Two ball guide rails carry a robot's carriage along a welded steel tube, whose raw surface is neither flat nor straight enough for them; each rail needs a true bed. The rail is 23 mm wide and 2320 mm long, with M6 screws every 60 mm from 20 mm off its end, which reach 12 mm below its foot into the bed and the tube's 8 mm wall. The guide blocks are 48 mm wide and pass 5 mm above the rail's foot, the load lifts or presses each with about 2.3 kN, and 400 beds a year must set their rails straight without measuring each one.

The bed starts as S235 flat bar, which welds readily to the tube. Its working faces are milled only after welding, so the weld's distortion is cut away and both beds of a beam come out parallel in one clamping.

The finished seat is 30 mm wide and 5 mm thick. It stands proud, so the cutter never touches the tube. Along one edge a shoulder 6 mm wide rises 3 mm. The fitter pushes the rail against it and tightens the screws, and the rail is straight. The blocks pass 5 mm above the rail's foot, which leaves 2 mm over the shoulder.

Thirty-nine M6 threads go through the seat at the rail's pitch. Of the 12 mm of screw below the rail, 5 mm grips here and 7 mm in the tube wall, two diameters in all.

The part in CadQuery (millimetres):

```python
"""Rail seat."""

import cadquery as cq

SEAT_W = 30
SEAT_T = 5
SEAT_SHOULDER = 3
RAIL_PITCH, RAIL_END = 60, 20
TRAVERSE_RAIL_L = 2320
RAIL_25 = (23, 22, 6, 9)


def rail_holes(length):
    return [RAIL_END + k * RAIL_PITCH for k in range((length - 2 * RAIL_END) // RAIL_PITCH + 1)]


SEAT_Y = (SEAT_W - RAIL_25[0]) / 2 - 1


def make_rail_seat():
    back, front = SEAT_Y - SEAT_W / 2, SEAT_Y + SEAT_W / 2
    shoulder = RAIL_25[0] / 2  # the rail is pushed against this shoulder
    return (
        cq.Workplane("YZ")
        .polyline([
            (back, -SEAT_T),
            (front, -SEAT_T),
            (front, SEAT_SHOULDER),
            (shoulder, SEAT_SHOULDER),
            (shoulder, 0),
            (back, 0),
        ])
        .close()
        .extrude(TRAVERSE_RAIL_L)
        .copyWorkplane(cq.Workplane("XY"))
        .pushPoints([(x, 0) for x in rail_holes(TRAVERSE_RAIL_L)])
        .circle(6 / 2)
        .cutBlind(-SEAT_T)
    )


result = make_rail_seat()
```
